A vehicle's chassis folds by up to 4.7 degrees at its middle, right beside the drive wheels, so the trim round each wheel has to be in halves. The hinge lies 55 mm behind the wheels' axis and 33 mm below it, and the wheels stay with the front half. The same part serves in front of the right wheel and behind the left one. Design the half on the right, seen from outside. The datum is the wheel's axis and the tyre's outer face. The tyre's radius is 90 mm; a hub cap of 85 mm radius stands out 8 mm, which is also the vehicle's widest point. The bodywork leaves an opening of 124 mm radius. The two halves must stay 16 mm apart. The frame's sill lies 33 mm below the axis. Closer than 97 mm to the middle there is no sill, and the trim should go on down to 63 mm below the axis. A bracket has 4 mm holes 107 mm from the middle, 18 mm above and below the axis, its face 16 mm behind the datum. It will be knocked by feet and pallets. Two per vehicle, 3,000 a year.

The arch is a hollow half ring from 95 to 122 mm radius, so with the chassis level it leaves 5 mm round the tyre and 2 to the bodywork. It ends 8 mm from the middle, half of the gap. Its face stands out 7.5 mm, just inside the widest point, and slopes back toward the bodywork so that knocks glance off.

Toward the wheel, only a 7 mm deep lip remains, except at the tongue below, and it starts 0.5 mm outside the tyre's face. A full inner wall all the way round would stand beside the tread and could rub: at full fold, the arch behind the wheel shifts by 5.3 mm against it, which uses up the 5 mm round the tyre. The lip then passes outside the tyre's face.

ABS takes the knocks, and the 2.5 mm wall moulds cleanly. Two bosses on the back reach to the bracket and take 3.5 mm tapping screws from behind, so none shows. Their pilot holes are 15.5 mm deep, which leaves 3.3 mm of plastic under the face. Holes of 13 mm would leave 5.8, which would sink and show. The lower end stops 0.5 mm over the sill, with a tongue that runs on down between sill and tyre.

That tongue's root is only 4.5 mm wide. With a lip 7 mm deep, it would be too weak for a knock: its section modulus would be 25 mm³, so at 40 MPa a push 28 mm below the root would break it at 25 x 40 / 28 = 36 N. So the lip runs the full 21 mm deep from 20 mm above the root down to the tongue's foot. That gives 215 mm³ and some 300 N, and even at full fold this piece of wall stays over 2.5 mm off the tyre.

The part in CadQuery (millimetres):

```python
"""Right arch. The origin is on the wheel's axis, 13.5 behind the tyre's outer face; z points outward, and y up."""

from math import radians, tan
import cadquery as cq

UP, DOWN = (0, 0, 1), (0, 0, -1)
BELLY_Z = 25
SILL_Z = 57
SEAM = 0.5
SPLIT = 8  # each half's covers end this far from the middle, and would meet only 1 degree past the fold's steel stops
AXLE_Z = 90
ARCH_R, ARCH_INNER_R, ARCH_X, ARCH_H, ARCH_WALL, ARCH_LIP_Z = 122, 95, 388.5, 21, 2.5, 14
FULL_LIP_RISE = 20  # from so far above the tongue's root, the inner lip runs full depth down to the foot
ARCH_BOSS_Y, ARCH_BOSS_X = 107, 386
BOSS_D, BOSS_PILOT, BOSS_HEIGHTS = 7.5, 2.8, (72, 108)  # for 3.5 tapping screws
CAST_DRAFT = 1.5
BAY_Y = 97


def lean(height, angle=CAST_DRAFT):
    return height * tan(radians(angle))


def drafted(x, y, start, end, radius=3, draft=CAST_DRAFT):
    """A block that narrows from height start, where x and y are its sides, to height end, where its corners have that radius."""
    height = abs(end - start)
    base = (
        cq.Sketch()
        .rect(abs(x[1] - x[0]), abs(y[1] - y[0]))
        .vertices()
        .fillet(radius + lean(height, draft))
    )
    plane = cq.Plane((sum(x) / 2, sum(y) / 2, start), (1, 0, 0), UP if end > start else DOWN)
    return cq.Workplane(plane).placeSketch(base).extrude(height, taper=draft)


def screw_boss(length, place):
    return cq.Workplane(obj=cq.Solid.makeCone(BOSS_D / 2, BOSS_D / 2 + lean(length, 1), length, place))


def screw_pilot(depth, place):
    return cq.Workplane(obj=cq.Solid.makeCone(BOSS_PILOT / 2, BOSS_PILOT / 2 - lean(depth, 0.5), depth, place))


def arch_ring(less):
    """The arch's section turned about the wheel; less is 0 outside, and the wall inside."""
    inner, outer, h = ARCH_INNER_R + less, ARCH_R - less, ARCH_H - less
    return (
        cq.Workplane("XZ")
        .polyline([(inner, 0), (outer, 0), (outer - 0.3, 9 - less / 2), (ARCH_INNER_R + 5 - less / 4, h), (inner + 0.6, h)])
        .close()
        .revolve(360, (0, 0, 0), (0, 1, 0))
    )


def arch_bosses(hand):
    return [cq.Vector(hand * ARCH_BOSS_Y, z - AXLE_Z, ARCH_BOSS_X - ARCH_X) for z in BOSS_HEIGHTS]


def arch_limits(hand):
    """A drafted solid that ends an arch at the middle, on the sill, and at the belly between sill and tyre."""
    heights = (ARCH_BOSS_X - ARCH_X, ARCH_H + 1)
    above_sill, above_belly = (
        drafted((hand * SPLIT, hand * reach), (foot - AXLE_Z, 2 * ARCH_R), *heights, 1)
        for reach, foot in ((2 * ARCH_R, SILL_Z + SEAM), (BAY_Y - 2, BELLY_Z + 2))
    )
    return above_sill.union(above_belly)


hand = 1

arch = arch_ring(0).cut(arch_ring(ARCH_WALL))

# The inner lip stops short of the tyre, except at the tongue and its root
full_lip = drafted((-2 * ARCH_R, 2 * ARCH_R), (-2 * ARCH_R, SILL_Z + SEAM + FULL_LIP_RISE - AXLE_Z), ARCH_LIP_Z, 0, 1)
arch = arch.cut(cq.Workplane("XY").circle(ARCH_INNER_R + 2 * ARCH_WALL).extrude(ARCH_LIP_Z).cut(full_lip))

outside = cq.Workplane("XY", origin=(0, 0, 5)).rect(400, 400).extrude(25).cut(arch_ring(ARCH_WALL / 2))
for place in arch_bosses(hand):
    arch = arch.union(screw_boss(ARCH_H, place).cut(outside))

arch = arch.intersect(arch_limits(hand))

for place in arch_bosses(hand):
    arch = arch.cut(screw_pilot(15.5, place))  # deep enough that the face doesn't sink

result = arch
```
